- Covers a round service opening in the hollow lower arm of a welding robot. Behind it are the reducer's screws and a grease plug.
- Two per robot, one at each end of the arm; 800 a year, all alike.
- Datum: centre of the opening, on the arm's flat outer face.
- Opening: about Ø126. Four M5 threads on a Ø138 circle, at 45° to the arm's length.
- The smaller hub is Ø174 outside, with its edge rounded to 12 mm.
- The nearest screw head lies 24 mm inside the face.
- No load; the room behind needs no seal. Spatter and dust outside, and hands at the edge.

Nothing presses on this cover and nothing behind it needs sealing, so a flat disc is enough: laser-cut from 1.9 mm DC01 steel, tumbled to break the edge, then powder coated.

At Ø150 it overlaps the opening by 12 mm all round and stays inside the rounded edge of the smaller hub, so one disc serves both ends of the arm. The screw circle runs through the middle of that 12 mm land. Each 5.5 mm hole therefore keeps 3.25 mm of metal towards the outside, and the same distance to the opening.

There is no need to dish it, as the screw heads inside are 24 mm away. Four equal holes on a circle let it go on in any of four positions and either way up.

The part in FreeCAD (millimetres):

```python
"""Hub cover."""

import math
import FreeCAD as App
import Part
from FreeCAD import Vector

CLEARANCE = {3: 3.4, 4: 4.5, 5: 5.5, 6: 6.6, 8: 9, 10: 11}


def polar(radius, angle, centre=(0, 0)):
    return centre[0] + radius * math.cos(math.radians(angle)), centre[1] + radius * math.sin(math.radians(angle))


def bolt_circle(d, count, start=0, centre=(0, 0)):
    return [polar(d / 2, start + 360 * k / count, centre) for k in range(count)]


SHEET = 1.9
HUB_COVER_D = 150
HUB_COVER_HOLES = bolt_circle(138, 4, 45)

cover = Part.makeCylinder(HUB_COVER_D / 2, SHEET)
holes = [Part.makeCylinder(CLEARANCE[5] / 2, SHEET + 2, Vector(x, y, -1)) for x, y in HUB_COVER_HOLES]
cover = cover.cut(holes)

result = cover
Part.show(result)
```
